One shape should serve as both side walls of a classroom robot's box: two per robot, 400 a year.

Measure y rearward from the box's front and z up from its underside, in mm. The end walls fill y = 0 to 3 and 133 to 136. Notches in their side edges, 3 deep, are centred at z = 14.25 and 41.75 (9.7 high) and 28 (6.2 high). Floor (z = 0 to 3) and lid (z = 53 to 56) have tabs through the wall at y = 26 to 110 in steps of 12 (at most 6 wide), and at 12.75 and 123.25 (at most 8.5).

A drive unit slides in from outside. Its case fills y = 37.9 to 78.3 and z = 6 to 26, and must rest on the wall. Its ears, 54.5 × 18.5 about the case's middle, stop on the outer face. A cable boot stands 3 forward of the case, 6.5 high about z = 16. The drive reacts 0.4 N m, and can push up on the wall with 90 N.

The two sides differ only in which face looks out, so a flat piece cut straight through fits both. I laser-cut it from 3 mm plywood, which matches the end walls' 3 mm notches.

The window is 40.9 × 20.5 mm, half a millimetre over the case each way. All the play in height lies above, because the lower edge is at z = 6 and the case rests on it. Below that sill, 3 mm of wood remains over each floor tab; the glued tabs fill the notches underneath. A notch 7.5 mm high runs forward from the window for the boot and cable, and ends just inside the ear, which covers nearly all of it.

Above the window, 26.5 mm of wall is left under the lid's notches. With 90 N over a 41 mm span, that is 920 N mm on 351 mm³, or 2.6 N/mm². The drive's torque becomes a couple of about 10 N at the ends of the case.

The end tabs are 9.5 and 6 mm wide, and the notches for floor and lid 8.7 and 6.2 mm.

CAD program (build123d, mm):

```python
"""Side panel, drawn about its middle: x runs rearward from the box's y = 68, and y runs up from its z = 28."""

from build123d import *

SHEET = 3
BOX_H = 56
BOX_L = 136
FINGER = 6
END_FINGER_H = 9.5  # the two fingers at each end of an edge, up the box
END_FINGER_L = 8.5  # the same, along the box
FINGER_PLAY = 0.2  # a notch is so much wider than its tab
WINDOW_PLAY = 0.5
LEAD_NOTCH = (7, 7.5)  # lets the servo's boot and lead through the window; the ear covers it
AXLE_Y = 48
AXLE_UP = 16
SERVO_L = 40.4
SERVO_W = 20
SERVO_AXIS = 10.1  # from the nearer end of the case
SERVO_MID = SERVO_AXIS - SERVO_L / 2
SERVO_Y = AXLE_Y - SERVO_MID


def tabs(length, end):
    """Middle and width of each tab along an edge: a long one near each end, and short ones between."""
    count = round((length - 4 * end) / FINGER) // 2
    outer = length / 2 - 1.5 * end
    return [(-outer, end), *[((2 * k - count + 1) * FINGER, FINGER) for k in range(count)], (outer, end)]


TABS_H = tabs(BOX_H, END_FINGER_H)
TABS_L = tabs(BOX_L, END_FINGER_L)


def finger_row(row, span, extra, upright=False, depth=SHEET):
    """The tabs or notches of two opposite edges that are span apart."""
    with BuildSketch() as fingers:
        for middle, width in row:
            with Locations(Rot(0, 0, 90 * upright)):
                with Locations((middle, (span - depth) / 2), (middle, (depth - span) / 2)):
                    Rectangle(width + extra, depth)
    return fingers.sketch


ends, notches = finger_row(TABS_H, BOX_L, 0, upright=True), finger_row(TABS_L, BOX_H, FINGER_PLAY)
with BuildPart() as panel:
    with BuildSketch():
        Rectangle(BOX_L - 2 * SHEET, BOX_H)
        add(ends)
        add(notches, mode=Mode.SUBTRACT)
    extrude(amount=SHEET)
    with BuildSketch():  # window for a standard-size servo, which lies on its sill
        with Locations((SERVO_Y - BOX_L / 2, AXLE_UP + WINDOW_PLAY / 2 - BOX_H / 2)):
            Rectangle(SERVO_L + WINDOW_PLAY, SERVO_W + WINDOW_PLAY)
            with Locations((-SERVO_L / 2, 0)):
                Rectangle(*LEAD_NOTCH, align=(Align.MAX, Align.CENTER))
    extrude(amount=SHEET, mode=Mode.SUBTRACT)

result = panel.part
```
